- Takes the torque of a gear motor, hanging head down, to a toothed sector that swings a robot's leg.
- Datum: the motor's face, measured down along its shaft.
- Motor output: 15-tooth spline, 4.8 mm over its teeth and 4.3 at the root, usable from 2.3 to 5.0. The shaft ends at 5.5.
- A deck fills the space down to 2.0.
- Sector: 119 teeth to the full circle, module 0.5, 20 degrees, from 13.5 to 17.5, with its axis 34 mm away.
- Ball bearing in the floor plate: bore 4 mm, inner ring 5.4 mm across, from 19.4 to 21.9. The plate ends at 22.
- Motor torque 0.2 N m stalled; both directions.
- Open and greased, indoors. Twelve needed a year.

The 34 mm centre distance with 119 teeth leaves 17 teeth, a ratio of 7. The sector lies well below the motor, so the piece is long: a 7 mm hub, then the teeth, then a 4 mm journal in the floor's bearing. Held only by the motor's shaft, the teeth would hang some 11 mm beyond the spline.

The teeth are 5 mm wide and overlap the sector by 0.5 mm on each side. At stall the tooth force is 0.2 / 0.00425 = 47 N, about 80 MPa at the root over the sector's 4 mm. That suits 42CrMo4.

The piece stands on the bearing's inner ring with a 5 mm shoulder. The splined socket is 3.7 mm deep and leaves 0.5 mm free beyond the shaft's end, so the pinion floats there and never pushes on the motor.

It is turned, broached and hobbed. The hub stays under the 7.25 mm root, so the hob can run out over it.

The part in FreeCAD (millimetres):

```python
"""Swing pinion. z = 0 is the motor's face, and +z points down along its shaft."""

import math

import FreeCAD as App
import Part
from FreeCAD import Vector

SHEET = 2
LEAD_IN = 0.3
SLIP = 0.02
DECK_POST_H = 18
SPLINE_D, SPLINE_ROOT, SPLINE_TEETH, SPLINE_L, SPLINE_TOP = 4.8, 4.3, 15, 2.8, 5.5


class Teeth:
    def __init__(self, number, module=0.5, angle=20, backlash=0.03):
        self.number, self.module, self.angle, self.backlash = number, module, angle, backlash


SWING_TEETH = Teeth(17)


def tip_d(teeth):
    return teeth.module * (teeth.number + 2)


JOURNAL_D = 4  # the shaft bearing's bore
SHAFT_D = 5
SHAFT_FLANGE = 0.6  # the thickness of the shaft bearing's flange
SOCKET_FROM = SHEET + 0.3  # where the pinion begins, below the motor's face
SWING_DROP = DECK_POST_H + SHEET  # from a swing servo's case down to the lower plate
SWING_HUB_D, SWING_FROM, SWING_TO, SWING_SOCKET_TO = 7, 13, 18, SPLINE_TOP + 0.5  # it stands on its bearing, and floats on the spline
SWING_PINION = [(SWING_HUB_D, SOCKET_FROM, SWING_FROM), (tip_d(SWING_TEETH), SWING_FROM, SWING_TO),
                (SHAFT_D, SWING_TO, SWING_DROP - SHAFT_FLANGE), (JOURNAL_D, SWING_DROP - SHAFT_FLANGE, SWING_DROP + SHEET)]


def sin(degrees):
    return math.sin(math.radians(degrees))


def cos(degrees):
    return math.cos(math.radians(degrees))


def polar(radius, angle, z=0):
    return Vector(radius * cos(angle), radius * sin(angle), z)


def outline(steps):
    """The (radius, z) corners of a stepped piece, with a lead-in on each outer corner that stands out by more than two lead-ins."""
    points = []
    for k, (d, start, end) in enumerate(steps):
        r = d / 2
        before, after = (steps[j][0] / 2 if 0 <= j < len(steps) else 0 for j in (k - 1, k + 1))
        lead = [min(LEAD_IN, (end - start) / 4) if r - other > 2 * LEAD_IN else 0 for other in (before, after)]
        points += [(r - lead[0], start), (r, start + lead[0]), (r, end - lead[1]), (r - lead[1], end)]
    return list(dict.fromkeys(points))


def section(steps):
    """Half the section of a stepped piece, to revolve about z."""
    start, end = steps[0][1], steps[-1][2]
    points = [Vector(r, 0, z) for r, z in outline(steps) + [(0, end), (0, start)]]
    return Part.Face(Part.makePolygon(points + points[:1]))


def tooth_gaps(teeth, z=0):
    """The gaps of an involute spur gear that has a tooth on +x."""
    pitch_r, step = teeth.module * teeth.number / 2, 360 / teeth.number
    base_r, root_r, out_r = pitch_r * cos(teeth.angle), pitch_r - 1.25 * teeth.module, pitch_r + 1.1 * teeth.module

    def involute(r):
        angle = math.acos(base_r / r)
        return math.degrees(math.tan(angle) - angle)

    def half_gap(r):
        return step / 4 + math.degrees(teeth.backlash / 2 / pitch_r) + involute(r) - involute(pitch_r)

    low_r = max(base_r, root_r)
    right, left = [Part.Arc(*[polar(r, way * half_gap(r), z) for r in (low_r, (low_r + out_r) / 2, out_r)]).toShape()
                   for way in (-1, 1)]
    outer = Part.Arc(*[polar(out_r, way * half_gap(out_r), z) for way in (-1, 0, 1)]).toShape()
    root = Part.makePolygon([polar(r, way * half_gap(low_r), z)
                             for r, way in dict.fromkeys(((low_r, 1), (root_r, 1), (root_r, -1), (low_r, -1)))])
    gap = Part.Face(Part.Wire([right, outer, left] + root.Edges))
    return [gap.rotated(Vector(0, 0, 0), Vector(0, 0, 1), (k + 0.5) * step) for k in range(teeth.number)]


def spline_points(z, play=0):
    return [polar(((SPLINE_ROOT if k % 2 else SPLINE_D) + play) / 2, 180 * k / SPLINE_TEETH, z) for k in range(2 * SPLINE_TEETH)]


def spline(z, play=0):
    points = spline_points(z, play)
    return Part.Face(Part.makePolygon(points + points[:1]))


def toothed(steps, teeth):
    """The step that carries the teeth: its first and last z."""
    return next((start, end) for d, start, end in steps if d == tip_d(teeth))


def gear(steps, teeth):
    start, end = toothed(steps, teeth)
    piece = section(steps).revolve(Vector(0, 0, 0), Vector(0, 0, 1), 360)
    piece = piece.rotated(Vector(0, 0, 0), Vector(0, 0, 1), 180 / teeth.number)  # the seam falls in a gap, so every tooth stays whole
    return piece.cut([gap.extrude(Vector(0, 0, end - start)) for gap in tooth_gaps(teeth, start)])


steps = SWING_PINION
teeth = SWING_TEETH
floor = SWING_SOCKET_TO

mouth = Vector(0, 0, SOCKET_FROM)
sink_r = SPLINE_D / 2 + LEAD_IN

pinion = gear(steps, teeth)
pinion = pinion.cut(Part.makeCylinder(SPLINE_ROOT / 2, floor - SOCKET_FROM, mouth))
pinion = pinion.cut(Part.makeCone(sink_r, 0, sink_r, mouth))
pinion = pinion.cut(spline(SOCKET_FROM, SLIP).extrude(Vector(0, 0, floor - SPLINE_TOP + SPLINE_L)))

result = pinion
Part.show(result)
```
